Design the rubber track for a pool cleaner. It runs round two wheels 306 mm apart. Each wheel has 30 ribs, 2.8 mm wide and 2.5 mm high, whose tops lie 38.2 mm from the axle. On the wheel, a shoulder on one side and a cap on the other leave 24 mm for the track's width. Nothing adjusts the wheels' distance, so the track has to stay tight by itself. Both wheels are driven by gears, and at the motor's rating the track passes 58 N to the floor. Foam rollers of 44 mm radius turn beside the wheels. The track's outside should end level with them, within 0.3 mm, so that it takes the weight once the foam gives. Surfaces are wet tile and liner, with chlorine and sun. We build 20,000 cleaners a year with two tracks each.

With fixed wheels, the rubber's own stretch must do the tightening. A 3 mm belt bends on a line 39.7 mm from the axle, so the fitted loop is 612 + 2π x 39.7 = 861 mm. I mould it at 853 mm, 1% short. At about 5 MPa stiffness, 69 mm² then pulls with some 3 N. That is enough, because the gears drive both wheels.

EPDM withstands chlorine and sun. The loop is moulded endless, since a joint would be its weak point.

Inside are 104 teeth, 1.6 mm high. Stretched, their pitch is 8.3 mm, the same as the wheels' ribs on the bending line. They taper from 3.3 mm at the belt's face to 2.2 mm to slip in and out.

Outside, 62 tapered lugs 2.7 mm high grip the floor and bring the radius level with the rollers. The belt is 23 mm wide, which leaves 0.5 mm on each side.

The model, in FreeCAD:

```python
"""Track."""

import math
import FreeCAD as App
import Part
from FreeCAD import Vector

AXLE_X = 153
AXLE_Z = 41
TRACK_Y, TRACK_R, TRACK_T, LUG_H, LUGS = (172, 195), 38, 3.0, 2.7, 62
TRACK_FREE_R = TRACK_R - 1.1
PITCH_R = TRACK_FREE_R + TRACK_T / 2
TRACK_TEETH, TRACK_TOOTH, TRACK_TEETH_END = 104, (3.6, 2.2, 1.6), 186


def pad(wire, a, b):
    """A closed wire at y = a, extruded to y = b."""
    return Part.Face(wire).extrude(Vector(0, b - a, 0))


def slot(radius):
    """The outline around both axles, at the track's near side."""
    y = TRACK_Y[0]
    low, high = AXLE_Z - radius, AXLE_Z + radius
    return Part.Wire([
        Part.LineSegment(Vector(-AXLE_X, y, low), Vector(AXLE_X, y, low)).toShape(),
        Part.Arc(Vector(AXLE_X, y, low), Vector(AXLE_X + radius, y, AXLE_Z), Vector(AXLE_X, y, high)).toShape(),
        Part.LineSegment(Vector(AXLE_X, y, high), Vector(-AXLE_X, y, high)).toShape(),
        Part.Arc(Vector(-AXLE_X, y, high), Vector(-AXLE_X - radius, y, AXLE_Z), Vector(-AXLE_X, y, low)).toShape(),
    ])


def polygon(place, points):
    """A closed polygon, its points given in the place's own X and Y."""
    corners = [place.multVec(Vector(x, y, 0)) for x, y in points]
    return Part.makePolygon(corners + corners[:1])


TRACK_LENGTH = 4 * AXLE_X + 2 * math.pi * PITCH_R


def along_track(radius, count):
    """Places on one face of the track, evenly spaced on its pitch line from the middle of the lower run, with their own Y pointing inward."""
    side = App.Placement(Vector(0, TRACK_Y[0], AXLE_Z), App.Rotation(Vector(1, 0, 0), 90))
    places = []
    for k in range(count):
        half, run = divmod(AXLE_X + k * TRACK_LENGTH / count, TRACK_LENGTH / 2)
        straight = min(run, 2 * AXLE_X)
        turn = App.Placement(Vector(0, 0, 0), App.Rotation(Vector(0, 0, 1), 180 * half))
        bend = App.Placement(
            Vector(straight - AXLE_X, 0, 0),
            App.Rotation(Vector(0, 0, 1), math.degrees((run - straight) / PITCH_R)),
        )
        places.append(side * turn * bend * App.Placement(Vector(0, -radius, 0), App.Rotation()))
    return places


outer, (root, tip, high) = TRACK_FREE_R + TRACK_T, TRACK_TOOTH
belt = pad(slot(outer), *TRACK_Y).cut(pad(slot(TRACK_FREE_R), *TRACK_Y))
lug = [(-1, 0.02 - LUG_H), (1, 0.02 - LUG_H), (2.6, 1), (-2.6, 1)]
lugs = [pad(polygon(place, lug), *TRACK_Y) for place in along_track(outer, LUGS)]
# Teeth inside mesh with the wheels' ribs
tooth = [(-root / 2, -0.5), (root / 2, -0.5), (tip / 2, high), (-tip / 2, high)]
teeth = [pad(polygon(place, tooth), TRACK_Y[0], TRACK_TEETH_END) for place in along_track(TRACK_FREE_R, TRACK_TEETH)]
track = belt.multiFuse(lugs + teeth).removeSplitter()

result = track
Part.show(result)
```
